- Removable front for an electrical box that stands over a hot surface.
- The box is sheet metal, open at the front, 245 mm wide and 182 mm high outside. Take its lower front edge as datum.
- On each side a 3 mm pin sticks out 4.8 mm, 5.5 mm behind the front edge and 8 mm up.
- An M3 nut is fixed under the roof at mid-width, also 5.5 mm behind the front edge.
- The hot surface lies 4 mm below the box's lower edge. The panel must not touch it.
- Live parts are inside: no opening may admit a 12.5 mm test sphere. Within that, let out as much heat as possible.
- An electrician should get in by undoing one screw.
- Dry plant room; 600 a year.

One screw is enough if the pins do the rest. The panel is a shallow pan whose top and side flanges, 13.5 mm deep, lap over the box. Slots in the side flanges are open at the bottom, so the panel drops over the pins from above and can't come forward. A cross slot in the top flange takes the M3 screw and forgives small errors.

The slots are 3.5 mm wide for 3 mm pins, and end 1.25 mm above them, so the panel rests on the roof and not on the pins. It has 0.5 mm of play each side. At 185 mm high it ends 2.2 mm above the hot surface.

For heat there are 23 × 16 = 368 round holes of 5.6 mm, about 90 cm² in all and well under finger size. At a pitch of 9.5 mm they leave 3.9 mm of metal between them. Galvanised sheet, 1.2 mm, is punched on a turret with one tool for all the vents, then folded.

The model, in FreeCAD:

```python
"""Panel, in the whole product's coordinates: z is up and the front faces -Y.

The middle of the box's lower front edge, the brief's datum, is at (39.5, -139, 242).
"""

import FreeCAD as App
import Part
from FreeCAD import Vector

TG = 1.2
BEND_R = 2
CORNER_GAP = 0.15
BOX_AT, BOX_W, BOX_D, BOX_TOP = (39.5, -37), 245, 204, 424
BOX_FRONT = BOX_AT[1] - BOX_D / 2
PLAY, PANEL_H, PANEL_FLANGE, SLOT_W, SLOT_OVER, PANEL_SLOT_L = 0.5, 185, 13.5, 3.5, 1, 10
PANEL_PIN_Y, PANEL_PIN_Z = BOX_FRONT + 5.5, 250
VENT_D, VENT_PITCH = 5.6, 9.5
PANEL_VENTS = (23, 16)
PANEL_VENT_Z = 340.5


def tray(w, h, depth):
    """Galvanised sheet on z = 0 with four walls folded up; the corners are relieved and left unwelded."""

    def block(inset):
        box = Part.makeBox(
            w - 2 * inset, h - 2 * inset, depth, Vector(inset - w / 2, inset - h / 2, inset)
        )
        lower_edges = [e for e in box.Edges if e.CenterOfMass.z < inset + 0.01]
        return box.makeFillet(BEND_R + TG - inset, lower_edges)

    bend, gap = BEND_R + TG, TG + CORNER_GAP
    corners = [(x, y) for x in (-w / 2, w / 2) for y in (-h / 2, h / 2)]
    sheet = block(0).cut(block(TG))
    for x, y in corners:
        sheet = sheet.cut(
            Part.makeBox(2 * bend, 2 * bend, 2 * bend, Vector(x - bend, y - bend, -bend))
        )
        sheet = sheet.cut(Part.makeBox(2 * gap, 2 * gap, depth, Vector(x - gap, y - gap, 0)))
    return sheet


def slot(a, b, width, through):
    """Round-ended slot between the end centres a and b, extruded by the vector through."""
    along = (b - a).normalize() * (width / 2)
    side = along.cross(through).normalize() * (width / 2)
    outline = Part.Wire(
        [
            Part.LineSegment(a + side, b + side).toShape(),
            Part.Arc(b + side, b + along, b - side).toShape(),
            Part.LineSegment(b - side, a - side).toShape(),
            Part.Arc(a - side, a - along, a + side).toShape(),
        ]
    )
    return Part.Face(outline).extrude(through)


top, face = BOX_TOP + TG, BOX_FRONT - BEND_R - TG
upper_half = Part.makeBox(
    2 * BOX_W,
    BOX_D,
    2 * PANEL_H,
    Vector(BOX_AT[0] - BOX_W, face - BOX_D / 2, top - PANEL_H),
)
columns, rows = PANEL_VENTS
vents = [
    Part.makeCylinder(
        VENT_D / 2,
        TG,
        Vector(
            BOX_AT[0] + (i - (columns - 1) / 2) * VENT_PITCH,
            face,
            PANEL_VENT_Z + (j - (rows - 1) / 2) * VENT_PITCH,
        ),
        Vector(0, 1, 0),
    )
    for i in range(columns)
    for j in range(rows)
]
# the slots drop over two pins
slot_top = Vector(BOX_AT[0] - BOX_W, PANEL_PIN_Y, PANEL_PIN_Z + SLOT_OVER)
pin_slots = slot(
    slot_top - Vector(0, 0, 2 * PANEL_SLOT_L), slot_top, SLOT_W, Vector(2 * BOX_W, 0, 0)
)
top_slot_at = Vector(BOX_AT[0], PANEL_PIN_Y, BOX_TOP)
half_slot = Vector((PANEL_SLOT_L - SLOT_W) / 2, 0, 0)
top_slot = slot(top_slot_at - half_slot, top_slot_at + half_slot, SLOT_W, Vector(0, 0, TG))

panel = tray(BOX_W + 2 * (TG + PLAY), 2 * PANEL_H, PANEL_FLANGE)
panel.Placement = App.Placement(
    Vector(BOX_AT[0], face, top - PANEL_H), App.Rotation(Vector(1, 0, 0), -90)
)
panel = panel.common(upper_half).cut(vents).cut(pin_slots).cut(top_slot)

result = panel
Part.show(result)
```
